On the winding arbor of a clockwork toy, a ratchet 1.2 mm thick is pushed on from the end. Something has to hold it there for good, and also set the arbor's end play against the frame plate.

Measure from the ratchet's outer face, along the arbor. The inner face of the plate, which is brass, is 7.8 mm away, and we want 0.1 to 0.2 mm of play there. The arbor is knurled to 4.08 mm across for the first 6.6 mm and then runs on as a 3.92 mm pivot. The ratchet's hole is 6 mm round with two flats 4.6 mm apart; the flats carry the torque, and the ratchet's far side rests on a step of the arbor. Rivet heads circle the arbor at a radius of 8.9 mm. A child pushing the key on presses the arbor against that plate with perhaps 20 N. The place gets light oil. 8,000 a year.

One plain tube does both jobs: one end clamps the ratchet against the arbor's step, the other runs against the plate. It is 7.65 mm long, which leaves 0.15 mm of end play.

Brass suits it, as it gives way to the steel knurl. Against the brass plate it is like on like, a poor pair for a fast or heavily loaded bearing, but here the arbor turns slowly, in oil, and 20 N on the sleeve's 26 mm² end is only 0.8 MPa. The 4 mm reamed bore is 0.08 mm tighter than the knurl, and slips freely over the pivot on its way there. When the key is pushed on, the thrust goes from plate to sleeve, ratchet and step, so the press fit doesn't have to carry it.

The outside is 7 mm. That covers the ratchet's 6 mm hole by 0.5 mm all round, and more beside the flats, and stays well inside the rivet heads. It is also the bar's own diameter, so the lathe only drills, reams and parts off.

CAD program (OpenSCAD, mm):

```openscad
// Sleeve. Pressed on, it clamps the ratchet against the arbor's step.
// z = 0 is the end that runs on the plate; the top end meets the ratchet.

$fn = 96;

TIN = 0.3;
SKIRT_Y = 12.4;
PLATE_T = 1.2;
SKIRT_PLAY = 0.1;  // a side, so that the motor slides in and out
PLATE_OUT = SKIRT_Y - TIN - SKIRT_PLAY;
PLATE_IN = PLATE_OUT - PLATE_T;
END_PLAY = 0.15;
SHOULDER = PLATE_IN - END_PLAY;
ARBOR_HOLE = 4;
GREAT_AT = -1.7;
SIDE_GAP = 0.1;
CLICK_AT = GREAT_AT - SIDE_GAP - PLATE_T;
SLEEVE_D = 7;

linear_extrude(height = CLICK_AT + SHOULDER)
    difference() {
        circle(d = SLEEVE_D);
        circle(d = ARBOR_HOLE);
    }
```
